Fans blow 60 m³/h along a case, past a ring-shaped mains transformer on a steel plate. A baffle in each corner behind the ring's middle keeps the air close to its rim.

Positions in mm from the ring's axis: a downstream, b sideways, h above the plate.

- Ring: radius 168, h = 3 to 96; gap beside it 6 to 10.
- Plate: flat from a = 114 to 150, out to b = 210; 4 mm holes at a = 136, b = 137 and 167.
- Side wall: b = 214.5, or 212 below h = 20.
- Cover screw: a = 121.5, b = 207.5; 8 mm nut down to h = 109.8, 4 mm shank to 106.5.
- A fan's lead, with a 4.1 × 5.7 plug, must pass at b = 192, h = 9.
- The other corner mirrors this; one part serves both.
- Air to 55 °C; 10 g shocks; electrically insulating, flame class V0.
- Two per unit, 4000 a year.

An L of 0.8 mm flame-retardant polycarbonate film does this: an upright across the air stream and a 22 mm foot on the plate. Film insulates, so a baffle that bows onto the ring in a shock does no harm. A steel-rule die cuts outline and holes together, and the fold is made hot over a form; 4000 a year need no mould.

The upright stands at a = 125 and spans b = 124 to 210, so it is 86 mm wide. Its inner edge lies √(125² + 124²) = 176 mm from the axis, which leaves 8 mm for air along the rim. At 108 mm high it rises past the ring and stays 1.8 mm under the cover's nut and 1.5 mm behind the screw's shank.

The foot points downstream and has three 4 mm holes at 30 mm pitch, of which each corner uses two. Two 12 mm holes in the upright, 25 mm either side of its middle, pass the plug, 7 mm over its diagonal, in either corner.

CAD program (build123d, mm):

```python
"""Air baffle. The origin lies on the plate at a = 125, b = 167; x runs downstream, y sideways, z up from the plate."""

from build123d import *

LEFT = (-1, 0, 0)
RIGHT = (1, 0, 0)
REAR = (0, 1, 0)
BEND_R = 1.2  # inside radius
BAFFLE_T = 0.8
BAFFLE_Z = 167  # middle of a baffle, sideways from the ring's axis
BAFFLE_W = 86
BAFFLE_H = 108
BAFFLE_FOOT = 22
BAFFLE_RIVETS = (-30, 0)  # from the baffle's middle, outward; a third hole lets one piece serve both places
BAFFLE_HOLES = [(BAFFLE_FOOT / 2, k * BAFFLE_RIVETS[0]) for k in (-1, 0, 1)]
PUSH_HOLE = 4
BAFFLE_PASS = (12, 9)  # diameter and height over the plate of the hole that passes a fan's plug; a second lets one piece serve both places
FAN_RUN = 192  # a fan's lead, sideways from the ring's axis: it lies in the air stream, 24 from the ring


def on(point, way, x_way=None):
    """Puts a piece's origin on the point, with its z along the way."""
    return Plane(origin=point, x_dir=x_way or (REAR if way[0] else RIGHT), z_dir=way).location


def folded(corners, t, r):
    """Section of a bent sheet: it lies to the left of the corners, with inside radius r."""
    points = [Vector(*c) for c in corners]
    ways = [(b - a).normalized() for a, b in zip(points, points[1:])]
    lefts = [Vector(-w.Y, w.X) * t for w in ways]
    others = [p + (a + b) / (1 + a.dot(b) / t**2) for p, a, b in zip(points, [Vector(), *lefts], [*lefts, Vector()])]
    with BuildSketch() as section:
        Polygon(*points, *others[::-1], align=None)
        for point, other, a, b in zip(points[1:], others[1:], ways, ways[1:]):
            outer, inner = (point, other) if a.cross(b).Z > 0 else (other, point)
            fillet(section.vertices().sort_by_distance(outer)[0], r + t)
            fillet(section.vertices().sort_by_distance(inner)[0], r)
    return section.sketch


with BuildPart() as baffle:
    section = folded([(0, BAFFLE_H), (0, 0), (BAFFLE_FOOT, 0)], BAFFLE_T, BEND_R)
    extrude(Plane.XZ * section, BAFFLE_W / 2, both=True)
    with Locations(*BAFFLE_HOLES):
        Hole(PUSH_HOLE / 2)
    with Locations(*[on((0, side * (FAN_RUN - BAFFLE_Z), BAFFLE_PASS[1]), LEFT) for side in (-1, 1)]):  # for a fan's lead
        Hole(BAFFLE_PASS[0] / 2, BAFFLE_T)

result = baffle.part
```
